A pipette's piston slides through an O-ring that must not move with it. This part passes a spring's force on to the O-ring and holds it on its seat. Heights count from the O-ring's upper face.

- Cylinder: bore 3.65 ± 0.035 mm, which ends at 1.8 mm.
- Piston: 1.01 mm, sliding through the part, but centred by the O-ring.
- Spring: 3.2 mm inside, 3.8 mm outside. It gives 1.3 N between heights 3.3 and 6.9 mm, and must stay centred.
- Stirrup over the spring: roof at 6.9 mm, legs 6.3 mm apart. The O-ring may lift 0.3 mm at most.
- Seal drag: 0.28 N either way, estimated.
- Smallest dose: 0.5 µl.
- Fluorinated grease, vapour, steam at 121 °C.
- Eight in each pipette, 80,000 a year.

A seal that creeps acts as a second, much larger piston. Its ring has π / 4 × (3.65² − 1.01²) = 9.7 mm² of area, so a shift of 0.05 mm displaces 0.48 µl, almost the whole smallest dose. The spring's 1.3 N is well above the 0.28 N of drag, and this part has to deliver it squarely.

A 3.45 mm spigot enters the bore with 0.1 mm a side and covers most of the O-ring's face. It is 2.5 mm long, so the flange above it stays 0.7 mm clear of the cylinder and all the force reaches the rubber.

The flange is 4.4 mm across and carries the spring. A 3 mm stem guides the coils from inside and ends 0.3 mm below the stirrup's roof, which limits the lift.

The 1.26 mm hole leaves the piston 0.12 mm a side, so the seal and not the plate centres it. PVDF is moulded to these small sizes and withstands grease and steam.

CAD program (OpenSCAD, mm):

```openscad
// Seal plate. Slides in the cylinder's top; its spring keeps the seal on its seat, so that the seal can't follow the piston.
// Its origin lies at the flange's underside, 2.5 mm above the O-ring's upper face.
// SEAL_Z, SEAL_PLATE_Z and STIRRUP_Z count from the lower ends of the pipette's tips.

$fn = 96;

DRAFT = 0.6;
PLAY = 0.3;  // in height, between the stem's end and the stirrup's roof
PISTON_D = 1.01;
SEAL_Z = 49;
SEAL_BORE = 3.65;
SEAL_PLATE_Z = 53.2;
SEAL_PLATE_T = 0.8;
STIRRUP_Z = 57.6;
SEAL_H = 1.7;  // the squeezed seal stands this high and meets seat and plate

// What a drafted wall moves in over this length.
function lean(length, taper = DRAFT) = abs(length) * tan(taper);

module seal_plate() {
    plate_r = 4.4 / 2;
    stem_r = (SEAL_BORE - 0.2) / 2;
    guide_r = 3 / 2;
    bore_r = (PISTON_D + 0.25) / 2;
    bottom = SEAL_Z + SEAL_H - SEAL_PLATE_Z;
    top = STIRRUP_Z - SEAL_PLATE_Z - PLAY;

    rotate_extrude()
        polygon([
            [bore_r, bottom],
            [stem_r, bottom],
            [stem_r, 0],
            [plate_r, 0],
            [plate_r - lean(SEAL_PLATE_T), SEAL_PLATE_T],
            // guides the spring, and limits the lift
            [guide_r, SEAL_PLATE_T],
            [guide_r - lean(top - SEAL_PLATE_T), top],
            [bore_r, top]
        ]);
}

seal_plate();
```
